The sensor head on a firefighting robot's mast is an aluminium housing, open below and closed by a flat plate. Seal that joint to IP67.

- Housing rim: 100 x 150 mm outside. Its opening is 90 x 140, with a screw boss filling each corner 13 mm square, rounded at 6 mm toward the inside.
- Plate: 98 x 148 mm, corners cut off by 8.4 mm.
- Four M4 screws, on a 76 x 126 mm rectangle, pass through the plate into the bosses.
- Tightened, plate and rim stand 1.2 mm apart.
- Both faces are flat, without grooves.
- The head is opened for service, stands in sun, spray and warm smoke, and is built 150 times a year.

Flat faces and a rim only 5 mm wide leave no room for a groove and cord, so a flat sheet gasket fits best. Rubber EPDM stands up to weather, hot water and warmth.

The sheet is 1.5 mm thick. Closed to 1.2 mm it is squeezed by 20%, enough to fill small marks in both faces.

The outside follows the plate, so nothing sticks out to be torn. The inside follows the housing's opening, which leaves a band 4 mm wide along the walls. In the corners the rubber covers the bosses and surrounds each 4.5 mm screw hole, with at least 3.7 mm left toward the inside. Water that creeps up a screw therefore still meets a seal.

At this volume it is laser-cut from sheet; a cutting die would not pay.

The model, in OpenSCAD:

```openscad
// Head gasket.

$fn = 96;

HEAD = [100, 150, 88];
HEAD_WALL = 5;
HEAD_SCREWS = [for (x = [-38, 38], y = [-63, 63]) [x, y]];
thickness = 1.5;
eps = 0.01;

module head_outline(inset = 0) {
    w = HEAD[0] / 2 - inset;
    h = HEAD[1] / 2 - inset;
    c = 9 - 0.6 * inset;
    polygon([
        [w, h - c], [w - c, h], [c - w, h], [-w, h - c],
        [-w, c - h], [c - w, -h], [w - c, -h], [w, c - h]
    ]);
}

// The room inside the head, which leaves a screw boss in each corner.
module head_room() {
    w = HEAD[0] / 2 - HEAD_WALL;
    h = HEAD[1] / 2 - HEAD_WALL;
    offset(r = 2) offset(delta = -2)
        offset(r = -6) offset(delta = 6)
            union() {
                square([2 * w, 2 * (h - 13)], center = true);
                square([2 * (w - 13), 2 * h], center = true);
            }
}

// Holes from the top face down.
module holes(d, at, depth) {
    for (p = at)
        translate([p[0], p[1], -eps])
            cylinder(d = d, h = depth + 2 * eps);
}

difference() {
    linear_extrude(thickness) head_outline(1);
    translate([0, 0, -eps])
        linear_extrude(thickness + 2 * eps) head_room();
    holes(4.5, HEAD_SCREWS, thickness);
}
```
